This piece joins a lamp's head to its arm and lets the head swing sideways. The datum is where the vertical swing axis meets the arm spindle's axis.

The spindle ends in a knurled shank, 8.08 mm across and 14 mm long, to be pressed in; its shoulder stands 47 mm from the swing axis. Below, the piece turns on a 24 × 29 × 1 mm fibre washer, whose top is 7.2 mm under the datum. An M10 × 1 tube, entering 10 mm from below, holds the head on and brings the 3.2 mm cord through. The cord's grip snaps into a 6 mm hole on top.

The head has two lugs, front and rear, between 8.2 and 11.5 mm radius, rising to 3.2 mm under the datum. Their flanks lie 30° to each side, parallel to the radii at that angle and 1.1 mm inside them. Stop them after 60° of swing each way. Weight and a 15 N push make 6 N m at the spindle. 20,000 a year.

A threaded hub, a hollow with stops and an arm in one piece suit die-cast zinc, drilled and tapped afterwards, then painted.

The body is 29 mm across, to match the washer. Solid, it would be a thick lump with pores, so I hollow a ring between a 15 mm hub and a 24.4 mm bore. That leaves a wall of about 2 mm, a 2.5 mm roof and 0.7 mm of clearance on both sides of the lugs. Two 2 mm ribs cross the ring at right angles to the arm, and the lugs' flanks meet them at 60°.

The arm is 12 mm across, growing to 12.7 at the body. Its 8 mm socket is 15 mm deep, so the spindle's shoulder seats before the shank bottoms. The section round the socket has a modulus of 136 mm³: 6,000 / 136 = 44 MPa, well within zinc's strength. Behind the socket the arm is cored too, to keep the walls even.

CAD program (OpenSCAD, mm):

```openscad
// Knuckle. Turns on the head's boss; two ribs in its hollow meet the boss's lugs.

$fn = 96;
eps = 0.01;

SHANK_D = 8;
SHANK_L = 14;
KNUCKLE_D = 29;
KNUCKLE_UP = 8;
KNUCKLE_DOWN = 7.2;
KNUCKLE_WALL = 2.5;
KNUCKLE_ARM = 47;
KNUCKLE_ARM_D = 12;
ARM_CORE = [[-KNUCKLE_ARM, 0], [-KNUCKLE_ARM, 3.6], [-KNUCKLE_D / 2 - 1, 2.6], [-KNUCKLE_D / 2, 0]]; // hollows the arm behind the spindle's socket
HUB_D = 15;
HUB_THREAD = 11;
HUB_DRILLED = 12.6;
GROMMET_D = 6;
STOP_RIB = 2;
FIBRE_ID = 24;
DRAFT = 1;

r = KNUCKLE_D / 2;
bore = FIBRE_ID / 2 + 0.2;
roof = KNUCKLE_UP - KNUCKLE_WALL;

// The arc that rounds corner b of the path a, b, c.
function fillet(a, b, c, radius) =
    let (
        u = (a - b) / norm(a - b),
        v = (c - b) / norm(c - b),
        half = acos(u * v) / 2,
        centre = b + (u + v) / norm(u + v) * radius / sin(half),
        start = b + u * radius / tan(half) - centre,
        from = atan2(start[1], start[0]),
        sweep = -sign(cross(u, v)) * (180 - 2 * half),
        steps = $fn / 4
    )
    [for (i = [0:steps]) centre + radius * [cos(from + sweep * i / steps), sin(from + sweep * i / steps)]];

// A solid of revolution from points [x, z].
module turned(points) {
    rotate_extrude() polygon(points);
}

// A blind hole along z, with the drill's point.
module drilled(d, depth) {
    turned([[0, -eps], [d / 2, -eps], [d / 2, depth], [0, depth + 0.3 * d]]);
}

module body() {
    turned(concat(
        [[0, KNUCKLE_UP]],
        fillet([0, KNUCKLE_UP], [r - 0.2, KNUCKLE_UP], [r, 0], 2.5),
        [[r, 0], [r - 0.2, -KNUCKLE_DOWN], [0, -KNUCKLE_DOWN]]
    ));
}

module arm() {
    rotate([0, -90, 0])
        cylinder(h = KNUCKLE_ARM, r1 = KNUCKLE_ARM_D / 2 + 0.5, r2 = KNUCKLE_ARM_D / 2);
}

// The ribs widen towards the roof and flare into it.
module ribs() {
    foot = [STOP_RIB / 2, -KNUCKLE_DOWN];
    top = [STOP_RIB / 2 + (KNUCKLE_DOWN + roof) * tan(2 * DRAFT), roof];
    flare = fillet(foot, top, [r, roof], 0.8);
    end = flare[len(flare) - 1];

    rotate([90, 0, 0])
        linear_extrude(KNUCKLE_D, center = true)
            for (side = [0, 1])
                mirror([side, 0])
                    polygon(concat(
                        [[0, -KNUCKLE_DOWN - 2 * eps], [foot[0], -KNUCKLE_DOWN - 2 * eps], foot],
                        flare,
                        [[end[0], roof + eps], [0, roof + eps]]
                    ));
}

module hollow() {
    inner = [HUB_D / 2, -KNUCKLE_DOWN];
    outer = [bore, -KNUCKLE_DOWN];
    outer_top = [bore - 0.4, roof];
    inner_top = [HUB_D / 2 + 0.4, roof];

    difference() {
        turned(concat(
            [inner, inner - [0, eps], outer - [0, eps], outer],
            fillet(outer, outer_top, inner_top, 0.8),
            fillet(outer_top, inner_top, inner, 0.8)
        ));
        ribs();
    }
}

module knuckle() {
    difference() {
        union() {
            body();
            arm();
        }
        hollow();

        translate([0, 0, -KNUCKLE_DOWN - eps])
            cylinder(h = HUB_THREAD + eps, d = 10); // M10 x 1 lamp thread
        translate([0, 0, -KNUCKLE_DOWN])
            drilled(9, HUB_DRILLED);
        translate([0, 0, -KNUCKLE_DOWN - eps])
            cylinder(h = KNUCKLE_DOWN + KNUCKLE_UP + 1, d = GROMMET_D);

        // socket
        translate([-KNUCKLE_ARM, 0, 0])
            rotate([0, 90, 0])
                drilled(SHANK_D, SHANK_L + 1);
        rotate([0, 90, 0])
            turned([for (p = ARM_CORE) [p[1], p[0]]]);
    }
}

knuckle();
```
